This gear takes the turn of a gearmotor to the rear wheel of a tracked pool cleaner, under water with some sand, at 115 rpm and up to 1.8 N m when a track jams. The wheel has an internal gear of module 2, 20° and 54 teeth, 40 mm off the shaft's axis; its teeth reach 1.4 mm inside the pitch circle, not the usual 2 mm, so that they clear the flanks of a small gear. Counting outward from the end of the 8 mm motor shaft, a 3 × 18 mm cross pin sits at −3.5 mm, a fixed bush, whose bore widens outward by 0.6° from 22.3 to 22.8 mm, runs from −7.7 to +15.7 mm, and the wheel's teeth run from +16.4 mm to its web at +32 mm, their gaps narrowing outward by 0.6° of draft. Shaft and bush may be slightly out of line, and 60,000 gears are made a year.

A centre distance of 40 mm at module 2 leaves 14 teeth. Acetal runs wet without grease and moulds accurate teeth. In a jam the teeth carry 130 N; over 15 mm of face that bends them to about 15 MPa.

The bush, not the motor shaft, carries the gear, so the side force stays off the shaft and its seal. The hub widens with the bore, from 22 to 22.5 mm, and runs in it with 0.3 mm of play. Inside, the gear floats: 0.5 mm of play round both shaft and cross pin lets it turn true when the two are not quite in line.

It needs no fastening. The wheel's web stands 0.5 mm from its outer face and shuts it in.

The teeth taper in the same direction as the wheel's gaps, which keeps the backlash at 0.4 mm across the face. The outer end is hollow and the hub has two pockets beside the slot, so that thick plastic does not sink.

The part in build123d (millimetres):

```python
"""Drive pinion. It drives the rear wheel's ring gear. It runs in its own bush, plugs onto the gearmotor's cross pin with play, and is shut in by the wheel. Z points outward along the motor shaft, which ends at Z = 136."""

from math import acos, cos, degrees, pi, radians, sin, tan
from build123d import *

DRAFT = tan(radians(1))
LOW_DRAFT = tan(radians(0.6))  # teeth, hub, slot and pockets
WEB_Z = 168
MODULE = 2
DRIVE_TEETH = 14
GEAR_IN = 152
BACKLASH = 0.4
PINION_HUB, PINION_IN, PINION_OUT, PINION_WEB = 22, 128.3, WEB_Z - 0.5, 137
DRIVE_PIN = (3, 18)
DRIVE_PLAY = 0.5
SHAFT_D = 8
LEAD_IN = 0.8


def corners(points, grow=0):
    """A counter-clockwise outline of (x, y) or (x, y, radius), moved outward by grow."""
    moved = []
    for a, b, c in zip([points[-1], *points], points, [*points[1:], points[0]]):
        p, u, v = Vector(*b[:2]), (Vector(*b[:2]) - Vector(*a[:2])).normalized(), (Vector(*c[:2]) - Vector(*b[:2])).normalized()
        turn = u.cross(v).Z
        if abs(turn) > 1e-9:
            radius = max(b[2] + grow * (1 if turn > 0 else -1), 0.3) if len(b) > 2 else 0
            moved.append((p + Vector(u.Y + v.Y, -u.X - v.X) * (grow / (1 + u.dot(v))), u, v, radius))
    return moved


def outline(points, grow=0):
    runs = []
    for p, u, v, radius in corners(points, grow):
        half = acos(u.dot(v)) / 2
        runs.append((p - u * radius * tan(half), p + (v - u).normalized() * radius * (1 / cos(half) - 1), p + v * radius * tan(half)))
    edges = []
    for (a, m, b), after in zip(runs, [*runs[1:], runs[0]]):
        edges += [Edge.make_three_point_arc(a, m, b)] if (a - b).length > 1e-6 else []
        edges += [Edge.make_line(b, after[0])] if (b - after[0]).length > 1e-6 else []
    return Wire(edges)


def oblong(x0, x1, y0, y1, radius=0):
    return [(x, y, radius)[: 3 if radius else 2] for x, y in ((x0, y0), (x1, y0), (x1, y1), (x0, y1))]


def prism(points, z0, z1, grow=0, draft=0, on=Plane.XY):
    """An outline drawn from z0 to z1. With draft it narrows on the way."""
    first = outline(points, grow).moved(Pos(0, 0, z0))
    if not draft:
        return on * Solid.extrude(Face(first), (0, 0, z1 - z0))
    return on * Solid.make_loft([first, outline(points, grow - draft * abs(z1 - z0)).moved(Pos(0, 0, z1))], ruled=True)


def post(x, y, z0, z1, d, draft=0, on=Plane.XY):
    """A round pin from z0 to z1, d across at z1; with draft it is wider at z0."""
    foot, height = Plane((x, y, z0), z_dir=(0, 0, 1 if z1 > z0 else -1)), abs(z1 - z0)
    return on * (Solid.make_cone(d / 2 + draft * height, d / 2, height, foot) if draft else Solid.make_cylinder(d / 2, height, foot))


def turned(profile, x=0, y=0):
    """A profile of (radius, z) or (radius, z, fillet), revolved about an upright axis."""
    return Solid.revolve(Plane.XZ * Face(outline(profile)), 360, Axis.Z).moved(Pos(x, y))


def round_about(shape, count, start=0):
    return [shape.moved(Rot(0, 0, start + 360 * k / count)) for k in range(count)]


def polar(radius, angle, x=0, y=0):
    return x + radius * cos(radians(angle)), y + radius * sin(radians(angle))


def gear_outline(teeth, root, tip, fatter, grow):
    """Involute teeth of 20 degrees, one of them on +X."""
    pitch = MODULE * teeth / 2
    base, involute = pitch * cos(radians(20)), lambda a: tan(a) - a
    half = lambda r: degrees((pi * MODULE / 2 + fatter + 2.2 * grow) / (2 * pitch) + involute(radians(20)) - involute(acos(min(base / r, 1))))
    root, tip, edges = root + grow, tip + grow, []
    start = max(base, root)
    for k in range(teeth):
        at = lambda r, side, k=k: polar(r, 360 * k / teeth + side * half(r))
        for side in (-1, 1):
            edges += [Edge.make_line(at(root, side), at(start, side))] if start > root else []
            edges += [Edge.make_three_point_arc(at(start, side), at((start + tip) / 2, side), at(tip, side))]
        edges += [Edge.make_three_point_arc(at(tip, -1), at(tip, 0), at(tip, 1)), Edge.make_three_point_arc(at(root, 1), polar(root, 360 * (k + 0.5) / teeth), at(root, -1, k + 1))]
    return Wire(edges)


def gear(teeth, root, tip, fatter, z0, z1):
    """Teeth that narrow by their draft from z0 to z1."""
    slim = LOW_DRAFT * abs(z1 - z0) / 2
    return Solid.make_loft([gear_outline(teeth, root, tip, fatter, grow).moved(Pos(0, 0, z)) for z, grow in ((z0, slim), (z1, -slim))], ruled=True)


def drive_slot(grow):
    """The room for the shaft and its cross pin, open at the hub's end."""
    (d, length), floor = DRIVE_PIN, PINION_WEB + grow / 2
    slot = prism(oblong(-length / 2 - 0.4, length / 2 + 0.4, -d / 2 - DRIVE_PLAY, d / 2 + DRIVE_PLAY, 0.5), floor, PINION_IN, grow, LOW_DRAFT * (1 if grow else -1))
    return slot + post(0, 0, PINION_IN, floor, SHAFT_D + 2 * DRIVE_PLAY + 2 * grow, LOW_DRAFT * (-1 if grow else 1))


pitch = MODULE * DRIVE_TEETH / 2
with BuildPart() as pinion:
    add([gear(DRIVE_TEETH, pitch - 1.25 * MODULE, pitch + MODULE, -BACKLASH / 2, GEAR_IN, PINION_OUT), post(0, 0, GEAR_IN, PINION_IN, PINION_HUB, LOW_DRAFT)])
    add([drive_slot(0), post(0, 0, PINION_OUT, PINION_WEB + 2.5, 16.4, DRAFT)], mode=Mode.SUBTRACT)
    add(turned([(0, PINION_IN), (5.4, PINION_IN), (4.55, PINION_IN + LEAD_IN), (0, PINION_IN + LEAD_IN)]), mode=Mode.SUBTRACT)
    pocket = turned([(6.7, PINION_IN), (9, PINION_IN), (8.9, PINION_WEB), (6.8, PINION_WEB)]) & prism(oblong(-10, 10, 4.3, 10), PINION_IN, PINION_WEB, 0, LOW_DRAFT)
    add(round_about(pocket, 2), mode=Mode.SUBTRACT)

result = pinion.part
```
